- Passes the pull of a drive link to a prosthetic finger as a turn about its knuckle.
- Datum: the 2.5 mm knuckle pin, on which this piece turns 78°. Angles are below the finger's line.
- Link: 2 mm thick, on a 2 mm pin at 10 mm and 55°. It pulls with up to 830 N, on a lever of 7.8 mm.
- A 2 mm cross pin, 14 mm long, at 12.5 mm and 24°, pushes the finger with 520 N.
- The housing's two ears stand 8 mm apart. Behind them its body starts 4.4 mm from the knuckle and reaches 4.5 mm below it there, with a sharp lower corner. With the finger shut, the link's pin lies under that corner.
- On each side a flat strut passes; their inner faces are 5.8 mm apart.
- 4,000 needed yearly.

Two neighbours set the widths. The body is 5.2 mm, which leaves 0.3 mm to each strut. Round the knuckle pin, bosses of 4.6 mm diameter widen it to 7.9 mm; they fill the gap between the ears and keep the body centred, clear of the struts.

A 2.2 mm slot from below makes a fork for the link, so its pin is held on both sides. Each cheek is 1.5 mm, and the pin presses on them with 830 / (2 × 1.5 × 2) = 138 N/mm². 7075-T6 carries that easily. The outline, the near boss and all three holes are milled from the side in one set-up, so that the holes' spacing is true; the far side with its boss and the slot take two more.

The rear edge is hollowed to a 2.2 mm radius. With the finger shut, this hollow lies round the housing's lower corner; a straight edge would strike it. Both 2 mm pins are pressed in, through a lead-in on one face.

The model, in CadQuery:

```python
"""Rocker. The drive link pulls its fork; its cross pin pushes the finger. Its bosses fill the housing's gap and keep it clear of the struts.

Origin on the knuckle pin, which lies along Y. The link's pin is drawn straight below it, so the finger's line points 35° below X."""

import math
import cadquery as cq

RUN = 0.06
PIN = 2
MAIN_PIN = 2.5
LEAD_IN = 0.25  # chamfer at the mouth of a hole into which a pin is pressed
LINK_EYE, DRIVE_PIN = (10, -55), (12.5, -24)  # on the rocker
LINK_T = 2
ROCKER_W = 5.2
ROCKER_BOSS_D = 4.6
LUG_GAP = 8


def polar(r, degrees):
    return r * math.cos(math.radians(degrees)), r * math.sin(math.radians(degrees))


def belt(plane, *wheels):
    """The outline that a belt encloses round circles (u, v, radius), given anticlockwise; one of negative radius presses it in."""
    normals = []
    for a, b in zip(wheels, wheels[1:] + wheels[:1]):
        normals.append(math.degrees(math.atan2(b[1] - a[1], b[0] - a[0]) - math.acos((a[2] - b[2]) / math.dist(a[:2], b[:2]))))

    def on(wheel, angle):
        u, v = polar(wheel[2], angle)
        return wheel[0] + u, wheel[1] + v

    outline = cq.Workplane(plane).moveTo(*on(wheels[0], normals[-1]))
    for k, wheel in enumerate(wheels):
        start, end = normals[k - 1], normals[k]
        if k > 0:
            outline = outline.lineTo(*on(wheel, start))
        middle = start + (end - start) % math.copysign(360, wheel[2]) / 2
        outline = outline.threePointArc(on(wheel, middle), on(wheel, end))
    return outline.close()


ROCKER_HUB = LUG_GAP - 0.1
ROCKER_SLOT = 5  # the fork starts this far below the knuckle pin
ROCKER_PINS = [(0, -LINK_EYE[0]), polar(DRIVE_PIN[0], DRIVE_PIN[1] - LINK_EYE[1] - 90)]

rocker = (
    belt("XZ", (0, 0, 3.8), (-2.5, -5.8, -2.2), (*ROCKER_PINS[0], 2.4), (*ROCKER_PINS[1], 2.4))  # the hollow clears the housing
    .extrude(ROCKER_W / 2, both=True)
    .union(cq.Workplane("XZ").circle(ROCKER_BOSS_D / 2).extrude(ROCKER_HUB / 2, both=True))
)

# fork
rocker = rocker.cut(
    cq.Workplane("XY", origin=(5, 0, -ROCKER_SLOT)).rect(30, LINK_T + 0.2).extrude(-15)
)

# knuckle pin
rocker = rocker.cut(
    cq.Workplane("XZ").circle((MAIN_PIN + RUN) / 2).extrude(LUG_GAP, both=True)
)

# reamed cross holes, with a lead-in in the face from which their pins are pressed in
rocker = (
    rocker.copyWorkplane(cq.Workplane("ZX", origin=(0, ROCKER_W / 2, 0)))
    .pushPoints([(z, x) for x, z in ROCKER_PINS])
    .cskHole(PIN, PIN + 2 * LEAD_IN, 90)
)

result = rocker
```
